- Five panel sockets connect removable equipment to a mobile robot's base. This part holds them just under the deck.
- Datum: robot's middle at floor level; x to its left, y to the rear, z up.
- Sockets (x, y): (112, -276), (142, -276), (172, -276), (172, -158), (172, -124). Each has an M16 body with a flat 7.2 mm from its centre, and a rim 3 mm high above the panel. Bodies reach 22 mm below.
- Frame rail: inner face at x = 192.5, from z = 319 to 349. It has clearance holes for M4 at y = -240 and -190, z = 334; screws come through from the rail's outer side.
- The deck's underside is at z = 349. It is open above the sockets: from x = 96 to 188 at y = -292 to -260, and from x = 156 to 188 at y = -174 to -108.
- Plugs are pushed in from above by hand: allow 50 N.
- Indoors, 300 a year.

All five sockets sit beside one rail, so one angle in 2 mm galvanised sheet can carry them. It is laser-cut with its holes and bent once.

The shelf's top is at z = 345. With the sockets' 3 mm rims that leaves 1 mm under the deck. It reaches from the rail to x = 96 and is 184 mm long, enough for both groups of sockets. The holes are 16.2 mm with a flat, so that a socket cannot turn while its nut is tightened or its plug pushed in.

The flange against the rail is 21 mm high. Its two 5.4 mm holes take pressed-in M4 nuts, because the screws arrive from the far side and nobody can hold a loose nut there.

Pushing a plug at the farthest socket gives 50 N × 80 mm = 4 N m. The full 184 mm does not share this, as only two screws 50 mm apart hold the flange, and its lower edge bears on the rail 10 mm below them. The socket lies 36 mm beyond the nearer screw, so that screw is taken to hold alone, with 4 N m / 10 mm = 400 N. It pulls on the sheet through its nut's 8 mm collar, midway in a strip 20 mm high between the lower edge and the bend. The handbook's formula for a plate loaded so gives 3 × 400 / (2π × 2²) × (1.3 × ln(2 × 20 / (π × 4)) + 1) = 120 MPa. Soft galvanised sheet is reckoned to yield at 140 MPa, so the angle holds.

The part in CadQuery (millimetres):

```python
"""Socket plate."""

import cadquery as cq

CLINCH_HOLE = 5.4
SOCKET_HOLE, SOCKET_FLAT = 16.2, 7.3  # the hole for a socket M16, and the hole's flat from its centre
DECK_Z = 352
SHELL = 3
TUBE = 30
BOLT_X = 207.5
FRAME_IN_X = BOLT_X - TUBE / 2
TOP_RAIL_Z = DECK_Z - SHELL - TUBE / 2
SOCKET_SCREW_Y = (-240, -190)
SHEET = 2
SOCKET_Z = 345
SOCKETS = {"Network": (112, -276), "Camera": (142, -276), "Antenna": (172, -276), "Power": (172, -158), "Stop": (172, -124)}


def socket_holes(points):
    top = cq.Workplane("XY", origin=(0, 0, SOCKET_Z))
    rounds = top.pushPoints(points).circle(SOCKET_HOLE / 2).extrude(-SHEET)
    flats = (
        top.pushPoints([(u + SOCKET_FLAT + 1, v) for u, v in points])
        .rect(2, SOCKET_HOLE)
        .extrude(-SHEET)
    )
    return rounds.cut(flats)


# The bent sheet: inner bend radius SHEET, outer bend radius 2 * SHEET
plate = (
    cq.Workplane("XZ", origin=(0, -108, 0))
    .moveTo(FRAME_IN_X, TOP_RAIL_Z - 10)
    .lineTo(FRAME_IN_X, SOCKET_Z - 2 * SHEET)
    .tangentArcPoint((FRAME_IN_X - 2 * SHEET, SOCKET_Z), relative=False)
    .lineTo(96, SOCKET_Z)
    .lineTo(96, SOCKET_Z - SHEET)
    .lineTo(FRAME_IN_X - 2 * SHEET, SOCKET_Z - SHEET)
    .tangentArcPoint((FRAME_IN_X - SHEET, SOCKET_Z - 2 * SHEET), relative=False)
    .lineTo(FRAME_IN_X - SHEET, TOP_RAIL_Z - 10)
    .close()
    .extrude(184)
)

screw_holes = (
    cq.Workplane("YZ", origin=(FRAME_IN_X, 0, 0))
    .pushPoints([(y, TOP_RAIL_Z) for y in SOCKET_SCREW_Y])
    .circle(CLINCH_HOLE / 2)
    .extrude(-SHEET)
)

result = plate.cut(socket_holes(list(SOCKETS.values()))).cut(screw_holes)
```
